This cover closes the gearbox in a robot vacuum's right swing arm and forms its outer pivot. With x along the arm from the pivot and z outward from the gearbox rim, the rim wraps radii of 14 at x 0 and 17.6 at x 62, with 2.2 mm screw bosses at (18, ±12) and (80.5, 0); 2 mm gear pins at x 12, 24 and 42.4 end at z 1.1, 1.1 and 2.9, the first gear's face lies at z −5.2, and a fixed fork with an 8.2 mm slot spans z 4.2 to 6.4. A spring hook of 1.1 mm wire pulls 24 N toward +x at (−3.2, −22.8), z −4.2, where the arm must also push a switch leaf ending at z −9.6 after a 25 degree drop, and land there on a fixed stop at (1.2, −20.1), z −2 to 4; teeth load a pin with up to 60 N, and 200,000 covers are needed yearly.

The spring never lets go, so creep decides the material: glass-filled nylon, moulded. The plate is 1.8 mm thick, and the lug to the spring's peg is 3 mm.

The hook pulls 4.2 mm from the lug, so the peg's root sees 24 × 4.2 = 101 N mm. A 5 mm root with a 2.5 mm core (modulus 11.5 mm³) bends to 9 MPa, and twist puts about 7 MPa of shear in the lug. The hook lies in a 1.4 mm groove between that root and a half lip, so it cannot walk. A slide forms the groove. The thin end runs on to z −11.7 and meets the switch leaf. The lug's side, 4 mm from its middle line, lands on the stop that ends the drop.

The first gear pin has a round seat, in a boss that also stops its gear with 0.2 mm of play. The other two have slots 0.4 mm longer than wide, along the line of centres. The teeth push across that line, where the seats stay close.

An 8 mm hollow journal runs in the fork, with an 11 mm collar to take end thrust.

The model, in FreeCAD:

```python
"""Right arm cover. Here z counts from the back of the gearbox, so that its rim, z 0 in the brief, lies at z 13.4."""

import FreeCAD as App
import Part
from FreeCAD import Vector
from math import acos, atan2, cos, degrees, hypot, radians, sin, tan

SIDES = (1, -1)  # left, right


def step(start, length, angle):
    return start[0] + length * cos(radians(angle)), start[1] + length * sin(radians(angle))


DRAFT = 0.6  # least draft of walls, ribs and bosses
WALL = 3
CASE_WALL = 1.8
LEAD_IN = 0.3
ROOT = WALL / 4
GATE_R = 4.3
GATE_WAY = (2.6, 0.5)
BIG, SMALL, TINY = 2.9, 2.2, 2  # thread-forming screws, the first two ISO 7049
CLEAR = {BIG: 3.2, SMALL: 2.5}
BOSS = {BIG: 6.4, SMALL: 5, TINY: 4.4}
PIN_D = 2
PIN_PLAY = 0.1
FINE_12 = (0.5, 12)
FINE_36 = (0.5, 36)
COARSE_13 = (0.8, 13)
COARSE_14 = (0.8, 14)
COARSE_32 = (0.8, 32)
COARSE_36 = (0.8, 36)


def centres(a, b):
    return a[0] * (a[1] + b[1]) / 2


WELL_X2 = 151.2
ARM_TRAIN = [(FINE_12, FINE_36), (FINE_12, FINE_36), (COARSE_14, COARSE_32), (COARSE_13, COARSE_36)]  # 57:1
ARM_SHAFTS = [sum(centres(*stage) for stage in ARM_TRAIN[:k]) for k in range(5)]
ARM_L = ARM_SHAFTS[-1]
ARM_TILT = 8
ARM_X = 133.8
ARM_NOSE_R = 14
ARM_END_R = 17.6
GEAR_Z = 2.1
BOX_DEEP = 13.4
FINAL_FACE = 6.1
ARM_SCREWS = [(18, 12), (18, -12), (ARM_L + 18.5, 0)]
SPRING_LEVER = 23
SPRING_X = 143
PEG_R = 1.5
PEG_ROOT_D, PEG_GROOVE, PEG_LIP, LUG_T = 5, 1.4, 1.2, 3  # the spring's hook lies between the peg's thick root and a lip
JOURNAL_D = 8
LUG_HALF = 4


def outline(shape):
    """A face wrapped round two circles (x, y, r)."""
    a, b = shape
    aim = degrees(atan2(b[1] - a[1], b[0] - a[0]))
    lean = degrees(acos((a[2] - b[2]) / hypot(b[0] - a[0], b[1] - a[1])))
    start = [Vector(*step(a, a[2], aim + angle), 0) for angle in (lean, 180, -lean)]
    end = [Vector(*step(b, b[2], aim + angle), 0) for angle in (-lean, 0, lean)]
    edges = [Part.Arc(*start).toShape(), Part.LineSegment(start[2], end[0]).toShape(),
             Part.Arc(*end).toShape(), Part.LineSegment(end[2], start[0]).toShape()]
    return Part.Face(Part.Wire(edges))


def prism(shape, z0, z1):
    """Extrudes an outline from z0 to z1."""
    face = outline(shape)
    face.translate(Vector(0, 0, z0))
    return face.extrude(Vector(0, 0, z1 - z0))


def post(d, z0, z1, spot=(0, 0), draft=DRAFT):
    """A round boss or core, d across at z0."""
    height = abs(z1 - z0)
    return Part.makeCone(d / 2, d / 2 - height * tan(radians(draft)), height,
                         Vector(*spot, z0), Vector(0, 0, 1 if z1 > z0 else -1))


def rod(d, z0, z1, spot=(0, 0)):
    """A straight round boss or core."""
    return Part.makeCylinder(d / 2, z1 - z0, Vector(*spot, z0))


def ear(root, tip, r):
    return [(*root[:2], r), (*tip[:2], r)]


def slot(at, aim, length, d):
    """A slot round a spot, with its ends' centres this far apart on the line to aim."""
    return ear(*[step(at, s * length / 2, degrees(atan2(aim[1] - at[1], aim[0] - at[0]))) for s in SIDES], d / 2)


def slotted_seat(body, d, length, mouth, end, at, aim):
    """A seat that is close across the line to aim, and takes up the scatter of two mouldings along it."""
    body = body.cut(prism(slot(at, aim, length, d), mouth, end))
    rim = [e for e in body.Edges if (e.CenterOfMass - Vector(*at, mouth)).Length < d
           and all(abs(v.Z - mouth) < 0.001 for v in e.Vertexes)]
    return body.makeChamfer(LEAD_IN, rim)


ARM = [(0, 0, ARM_NOSE_R + 0.15), (ARM_L, 0, ARM_END_R)]
ARM_PINS, PIN_SLOT = [(x, 0) for x in ARM_SHAFTS[1:4]], 0.4
LONG_PIN_L, LONG_PIN_Z, PIN_BOSS_D, PIN_FLOOR = 18, -1.7, 5.2, 0.6  # the last pin bears most, and stands in a boss at each end
LONG_PIN_SEAT = LONG_PIN_Z + LONG_PIN_L + PIN_PLAY
SPRING_PEGS = {s: step((0, 0), SPRING_LEVER, s * (90 + ARM_TILT)) for s in SIDES}
PEG_GROOVE_Z = SPRING_X - ARM_X - PEG_GROOVE / 2
side = -1

top, peg = BOX_DEEP + CASE_WALL, SPRING_PEGS[side]
cover = prism(ARM, BOX_DEEP, top)
cover = cover.fuse(rod(BOSS[SMALL] + 0.6, BOX_DEEP, top, ARM_SCREWS[2])).removeSplitter()
cover = cover.fuse(prism(ear((0, 0), peg, LUG_HALF), BOX_DEEP, BOX_DEEP + LUG_T)).removeSplitter()
cover = cover.fuse(post(PEG_ROOT_D, BOX_DEEP, PEG_GROOVE_Z + PEG_GROOVE, peg)).removeSplitter()
peg_root = [e for e in cover.Edges if isinstance(e.Curve, Part.Circle)
            and abs(e.Curve.Radius - PEG_ROOT_D / 2) < 0.001 and abs(e.Curve.Center.z - BOX_DEEP) < 0.001]
cover = cover.makeFillet(ROOT, peg_root)
cover = cover.fuse(post(2 * PEG_R + 0.2, BOX_DEEP, 1.7, peg)).removeSplitter()  # takes the spring, and works the lift switch

# lip on the side where the hook bears
lip = post(PEG_ROOT_D, PEG_GROOVE_Z, PEG_GROOVE_Z - PEG_LIP, peg)
lip = lip.cut(Part.makeBox(PEG_ROOT_D, 2 * PEG_ROOT_D, BOX_DEEP, Vector(peg[0], peg[1] - PEG_ROOT_D, 0)))
cover = cover.fuse(lip).removeSplitter()
cover = cover.cut(post(PEG_ROOT_D / 2, BOX_DEEP + LUG_T, PEG_GROOVE_Z + PEG_GROOVE + CASE_WALL, peg))

cover = cover.fuse(post(JOURNAL_D + 3, top, WELL_X2 - ARM_X + 0.1)).removeSplitter()  # end thrust
cover = cover.fuse(rod(JOURNAL_D, top, WELL_X2 - ARM_X + 2.5)).removeSplitter()
cover = cover.cut(post(JOURNAL_D - 3.6, WELL_X2 - ARM_X + 2.5, top))

pin_mouth = GEAR_Z + FINAL_FACE + 0.2
cover = cover.fuse(post(4, BOX_DEEP, pin_mouth, ARM_PINS[0])).removeSplitter()
cover = cover.cut(rod(PIN_D + 0.05, pin_mouth, top - PIN_FLOOR, ARM_PINS[0]))
cover = cover.cut(post(PIN_D + 0.05 + 2 * LEAD_IN, pin_mouth, pin_mouth + LEAD_IN, ARM_PINS[0], 45))
cover = cover.fuse(post(PIN_BOSS_D, top, LONG_PIN_SEAT + PIN_FLOOR, ARM_PINS[2])).removeSplitter()
for pin, end in zip(ARM_PINS[1:], (top - PIN_FLOOR, LONG_PIN_SEAT)):
    cover = slotted_seat(cover, PIN_D + 0.05, PIN_SLOT, BOX_DEEP, end, pin, ARM_PINS[0])  # the teeth push across the slots

# a groove in the face beside a gear, so that the vestige of its gate rubs on nothing
gate_way = post(2 * GATE_R + GATE_WAY[0], BOX_DEEP, BOX_DEEP + GATE_WAY[1], ARM_PINS[2], 30)
gate_way = gate_way.cut(post(2 * GATE_R - GATE_WAY[0], BOX_DEEP, BOX_DEEP + GATE_WAY[1], ARM_PINS[2], -30))
cover = cover.cut(gate_way)
for screw in ARM_SCREWS:
    cover = cover.cut(rod(CLEAR[SMALL], BOX_DEEP, top, screw))

result = cover
Part.show(result)
```
